Four thin water jets near the top of a robot's mast have to become a curtain that cools the vehicle below. The part that spreads them is wanted here. Datum: the shoulder it rests on.

- It sits on a 10 mm upright pin, on a shoulder 14 mm across.
- The jets, 2 mm thick, leave level from the 14 mm neck below, 4.5 mm under the shoulder, at four even angles.
- The water should fall on the deck, about 530 mm below, and on tracks whose outer edges are 400 mm to each side.
- A plate overhead leaves 14 mm of height. The mast's face is 49 mm behind the pin. A gusset stands upright on the left, its near face 20.5 mm from the pin's axis. Beside the pin, its window lets water through down to 19.5 mm below the shoulder; the strut under the window is 30 mm high there. A fifth jet, 1.5 mm thick, climbs forward at 45 degrees, 29.5 mm ahead of that axis at the shoulder's height; the part must stay out of its way.
- Pressure is up to 12 bar, with dirty water and heat from the fire.
- It must never work loose.

A level jet that meets a slope of 45 degrees runs down along it and leaves at the same angle. From this height that reaches about 540 mm out at deck level. To each side that is 140 mm past the tracks' edges at 400 mm: at 12 bar the water leaves at nearly 50 m/s, gravity bends its path by about 1 mm, and only fine drops slowed by the air fall closer in. So a slope of 45 degrees would leave the tracks beside the mast nearly dry. This one falls at 60 degrees below level, and the water lands about 315 mm out, on deck and tracks. On the left it would first strike the gusset's strut, 22.5 mm below the shoulder, so a change is asked of the gusset's designer: with no window, and 60 mm deep at the mast, sloping to 12 mm at its front end, it stays over 5 mm above the water. The spread is to be tested with water.

The underside is a cone, from 15 mm across at the shoulder to 24.2 mm across, 8 mm lower. The jets hit it 10 mm from the axis, near its middle, with slope left to fan out on. The rim below is 1 mm wide, so the film breaks off cleanly.

Above the shoulder the body is 6 mm thick, well under the plate, with a 4 mm chamfer on top. At 26.2 mm outside it stays clear of the mast, over 7 mm from the gusset and over 5 mm from the fifth jet. The bore is 10.2 mm, to slip over the pin, and the part is welded on so that it can't loosen. It is turned from 304 bar and parted off.

CAD program (CadQuery, mm):

```python
"""Spray deflector. Its cone spreads the jets into a curtain that leaves outward and down, 60 degrees below level."""

import cadquery as cq

# Half section (radius, z), revolved about z, with a chamfer of 4 at the top rim
deflector = (
    cq.Workplane("XZ")
    .polyline([(5.1, 0), (7.5, 0), (12.1, -8), (13.1, -8), (13.1, 6 - 4), (13.1 - 4, 6), (5.1, 6)])
    .close()
    .revolve(360, (0, 0, 0), (0, 1, 0))
)

result = deflector
```
